Design the plain sheet for a linear motor's core, a stack 100 mm wide. Measure from the working face and the centreline.

- The core is 186 mm long and 43 mm high. Its back bolts to a carriage, and magnets of 16 mm pitch pass under its face at up to 2 m/s.
- Twelve insulated coil legs, 8.04 mm wide with 0.8 mm corners, stand at 14.67 mm pitch, from 2.1 to 26 mm up. The coils arrive ready wound, from below. A strip 8.94 x 0.5 mm holds each leg up.
- Flat nut bars, 10 x 4 mm, lie across the core at 0 and ±75 mm. Their M5 screws reach 8 mm in from the back. Total clamping is 24.5 kN.
- An M3 stud passes 88.5 mm from the centre, 28 mm up.
- The sheets must be joined into one block without raising the back.
- Cogging must stay low, also at the core's ends.

We need 18,000 a year; 182,000 more with two extra openings share the tooling.

The flux alternates at 62.5 Hz, so the sheet is 0.5 mm electrical steel M400-50A with a weldable insulating coat. At 200,000 sheets a year in all, a progressive die pays.

The slots are 8.04 mm wide and leave straight teeth of 6.62 mm. Tips would stop a wound coil from sliding on. Chamfers of 0.3 mm lead it in, and notches 0.5 mm deep hold the strip with 0.1 mm of play.

Each T-slot is 11 x 5 mm behind a 6 mm mouth and a 3.5 mm lip. The bar then ends 7.5 mm in, and the 8 mm screw clears the 8.5 mm floor. The clamping load gives 41 N/mm x 2.5 mm / (3.5²/6) = 50 MPa in the lip.

Two grooves, 4 mm wide, each hold a rib that is fused across the stack. The ribs end 0.3 mm below the back, clear of the carriage. The end teeth rise 1 mm over 7 mm to soften the magnets' pull there. Two 3.4 mm holes, one at each end, line up the stack; one takes the stud.

CAD program (FreeCAD, mm):

```python
"""Lamination."""

import FreeCAD as App
import Part
from FreeCAD import Vector
from math import radians, sin

HEIGHT = 43
CORE_L = 186
SHEET = 0.5
T_PITCH, T_MOUTH, T_WIDTH, T_LIP, T_DEPTH, T_R = 75, 6, 11, 3.5, 8.5, 0.5  # for the machine's flat nut bars: 10 x 4 to EN 10278, tapped M5
WELD_W, WELD_DEPTH, BEAD_R, BEAD_SUNK = 4, 1.2, 1.5, 0.3  # the rib in each groove is TIG-fused across the stack
POLE_PITCH, POLES, SLOTS, SLOT_DEPTH = 16, 11, 12, 26
TOOTH_PITCH = POLE_PITCH * POLES / SLOTS
BEVEL_L, BEVEL_H = 7, 1  # the end teeth rise from the magnets so that the two ends' pulls cancel
LEAD_IN, NOTCH, WEDGE_Z, WEDGE_T, WEDGE_PLAY = 0.3, 0.5, 1.6, 0.5, 0.1  # the slots' mouths are chamfered, and a wedge in two notches carries each leg of a coil
WIRE_PITCH = 1.34
LAYERS = 6
NEST = WIRE_PITCH * sin(radians(60))
PLAY = 0.25
LINER = 0.2
LINER_R = 0.6
BUILD = WIRE_PITCH + (LAYERS - 1) * NEST
LINED_W = BUILD + 2 * PLAY
SLOT_W, SLOT_R = LINED_W + 2 * LINER, LINER_R + LINER
WEDGE_W = SLOT_W + 2 * NOTCH - WEDGE_PLAY
CLEAR_D = 3.4
EARTH_X = 88.5
EARTH_Z = 28


def row(pitch, count):
    """The X positions of a centred row."""
    return [(i - (count - 1) / 2) * pitch for i in range(count)]


def block(x, z, width, height):
    """A block as thick as the sheet, centred on x and z."""
    return Part.makeBox(width, SHEET, height, Vector(x - width / 2, -SHEET / 2, z - height / 2))


def rod(x, z, radius):
    """A cylinder as long as the sheet is thick, centred on x and z."""
    return Part.makeCylinder(radius, SHEET, Vector(x, -SHEET / 2, z), Vector(0, 1, 0))


def cross_edges(shape):
    """The edges that run through the sheet's thickness."""
    return [e for e in shape.Edges if abs(e.Vertexes[0].Y - e.Vertexes[-1].Y) > SHEET / 2]


def rounded_block(x, z, width, height, radius):
    """A block with its four corners rounded."""
    blank = block(x, z, width, height)
    return blank.makeFillet(radius, cross_edges(blank))


def make_lamination():
    outline = [
        Vector(x, -SHEET / 2, z)
        for x, z in [
            (-CORE_L / 2 + BEVEL_L, 0),
            (CORE_L / 2 - BEVEL_L, 0),
            (CORE_L / 2, BEVEL_H),
            (CORE_L / 2, HEIGHT),
            (-CORE_L / 2, HEIGHT),
            (-CORE_L / 2, BEVEL_H),
        ]
    ]
    sheet = Part.Face(Part.makePolygon(outline + outline[:1])).extrude(Vector(0, SHEET, 0))

    # coil slots, with chamfered mouths and wedge notches
    slot_xs = row(TOOTH_PITCH, SLOTS)
    sheet = sheet.cut([rounded_block(x, 0, SLOT_W, 2 * SLOT_DEPTH, SLOT_R) for x in slot_xs])
    mouth_edges = [
        e for e in cross_edges(sheet)
        if abs(e.CenterOfMass.z) < 1e-6 and abs(e.CenterOfMass.x) < CORE_L / 2 - BEVEL_L - 1e-6
    ]
    sheet = sheet.makeChamfer(LEAD_IN, mouth_edges)
    notch_z = WEDGE_Z + (WEDGE_T + WEDGE_PLAY) / 2
    sheet = sheet.cut([block(x, notch_z, WEDGE_W + WEDGE_PLAY, WEDGE_T + WEDGE_PLAY) for x in slot_xs])

    # T-slots
    t_xs = row(T_PITCH, 3)
    t_slots = [rounded_block(x, HEIGHT - (T_DEPTH + T_LIP) / 2, T_WIDTH, T_DEPTH - T_LIP, T_R) for x in t_xs]
    t_mouths = [block(x, HEIGHT - T_DEPTH / 2, T_MOUTH, T_DEPTH) for x in t_xs]
    sheet = sheet.cut(t_slots).cut(t_mouths)

    # weld grooves and their ribs
    weld_xs = row(T_PITCH, 2)
    grooves = [block(x, HEIGHT, WELD_W, 2 * WELD_DEPTH) for x in weld_xs]
    beads = [rod(x, HEIGHT - BEAD_SUNK - BEAD_R, BEAD_R) for x in weld_xs]
    sheet = sheet.cut(grooves).fuse(beads)

    # earth holes
    earths = [rod(x, EARTH_Z, CLEAR_D / 2) for x in (-EARTH_X, EARTH_X)]
    return sheet.cut(earths).removeSplitter()


result = make_lamination()
Part.show(result)
```
